A door over the battery in an artificial forearm, opened by the wearer with one finger and no tool. z points outward from the arm's axis through the door's middle; y runs to the wrist.

1. Opening: 25.6 mm wide, y -139.3 to -63.8, with a rim to rest on at z 22.2. The outside should follow the forearm, about 27 to 28 mm in radius, under a cover of 32 mm inside radius.
2. Elbow end: a slot 14.6 wide, 2.4 deep and 2.1 high from z 22.2.
3. Wrist end: a well 12.8 wide, from y -64.6 to -58, whose far edge can be caught from below at z 20.4. Cables run below z 5.
4. The battery's top lies at z 21.6. A 14 x 30 x 3 mm foam pad, centred at y -102, must press on it lightly.
5. It stays shut in a 1 m drop with a 98 g battery.
6. 300 a year.

Opening with one finger calls for a hook at one end and a spring catch at the other, with no loose parts. PA12 is tough enough to be its own spring, and a powder print makes door, hook and spring together.

At the elbow end a tongue, 14 mm wide and 1.8 mm thick, enters the slot. The door swings down on it. At the wrist end the latch is a V: a leg runs down into the well, bends, and comes up again with a barb and a finger tab. Its two legs are about 15 and 12 mm long, which spreads the bending over far more nylon than a short straight catch would. It is 1.5 mm thick and 12 mm wide. The barb reaches 0.7 mm under the edge.

Under the door a bed at z 23.6 takes the foam. Only 2 mm are left for its 3 mm, so it is squeezed by 1 mm and keeps the battery from rattling.

The part in CadQuery (millimetres):

```python
"""Battery door. It swings on its tongue; a finger draws the latch's tab back.

It is built in the arm's axes: y is the brief's, but the brief's z lies 235 degrees round the arm, from +z toward +x.
"""

import cadquery as cq

TUBE = ((-139, 27.9231), (-119.95, 27.5114), (-100.9, 27.2084), (-81.85, 26.9282), (-62.8, 26.6608))  # the forearm's outside, by y and radius, which the door follows
SEAM_ANGLE = -35  # degrees round the arm; the door faces 270 further on
FACING = SEAM_ANGLE + 270
BATTERY = (20.5, 70.8, 38.4)
BAY_Y = -102
PACK_Z = -16.8
BAY_RIM = 22.2
FOAM, FOAM_GAP = (14, 30, 3), 2  # the door's pad keeps the pack from rattling
DOOR_BED = PACK_Z + BATTERY[2] + FOAM_GAP
DOOR_W = 25
DOOR_Y = (-139, -64.3)
DOOR_TONGUE = (14, 2.3, 1.8)
LATCH_W, LATCH_T, LATCH_Z, CATCH, BARB = 12, 1.5, (6.5, 29), (-58, 20.4), 0.7  # the door's V-shaped spring latch; y and z of the edge that it catches under

(rear, front), (low, tab), (edge, under) = DOOR_Y, LATCH_Z, CATCH
bend_r, face, lip = LATCH_T + 0.8, CATCH[0] - 0.3, BAY_RIM + DOOR_TONGUE[2]
middle = (front + bend_r, low + bend_r)

# the door is drawn facing +z, then turned round the arm
body = (
    cq.Workplane("XY")
    .moveTo(0, TUBE[0][0])
    .lineTo(TUBE[0][1], TUBE[0][0])
    .spline([(r, y) for y, r in TUBE[1:]], includeCurrent=True)
    .lineTo(0, TUBE[-1][0])
    .close()
    .revolve(360, (0, 0, 0), (0, 1, 0))
)
outline = (
    cq.Workplane("XY", origin=(0, 0, BAY_RIM))
    .polyline([
        (DOOR_W / 2, rear), (DOOR_W / 2, front), (LATCH_W / 2, front), (LATCH_W / 2, front + LATCH_T),
        (-LATCH_W / 2, front + LATCH_T), (-LATCH_W / 2, front), (-DOOR_W / 2, front), (-DOOR_W / 2, rear),
    ])
    .close()
    .extrude(40 - BAY_RIM)
)
relief = (
    cq.Workplane("YZ")
    .polyline([(rear, lip), (rear + 2, lip + 5), (rear - 1, lip + 5)])
    .close()
    .extrude(15, both=True)
)
tongue = (
    cq.Workplane("YZ")
    .polyline([
        (rear + 1, BAY_RIM), (rear + 1, lip), (rear - DOOR_TONGUE[1], lip),
        (rear - DOOR_TONGUE[1], BAY_RIM + 0.8), (rear, BAY_RIM),
    ])
    .close()
    .extrude(DOOR_TONGUE[0] / 2, both=True)
)
# bed of the pad
bed = (
    cq.Workplane("XY", origin=(0, BAY_Y, BAY_RIM - 1))
    .rect(FOAM[0] + 1, FOAM[1] + 1)
    .extrude(DOOR_BED - BAY_RIM + 1)
)
# the latch: a leg down, a bend, and a leg up with the barb and the tab
latch = (
    cq.Workplane("YZ")
    .moveTo(front, lip)
    .lineTo(front, middle[1])
    .threePointArc((middle[0], low), (front + 2 * bend_r, middle[1]))
    .lineTo(face - 0.3, under - 3.4)
    .lineTo(edge + BARB, under - 0.6)
    .lineTo(edge + BARB, under - 0.05)
    .lineTo(face, under - 0.05)
    .lineTo(face, tab)
    .lineTo(face - LATCH_T, tab)
    .lineTo(face - LATCH_T, under)
    .lineTo(front + 2 * bend_r - LATCH_T, middle[1])
    .threePointArc((middle[0], low + LATCH_T), (front + LATCH_T, middle[1]))
    .lineTo(front + LATCH_T, lip)
    .close()
    .extrude(LATCH_W / 2, both=True)
)

door = body.intersect(outline).cut(relief).union(tongue).cut(bed).union(latch)

result = door.rotate((0, 0, 0), (0, 1, 0), FACING)
```
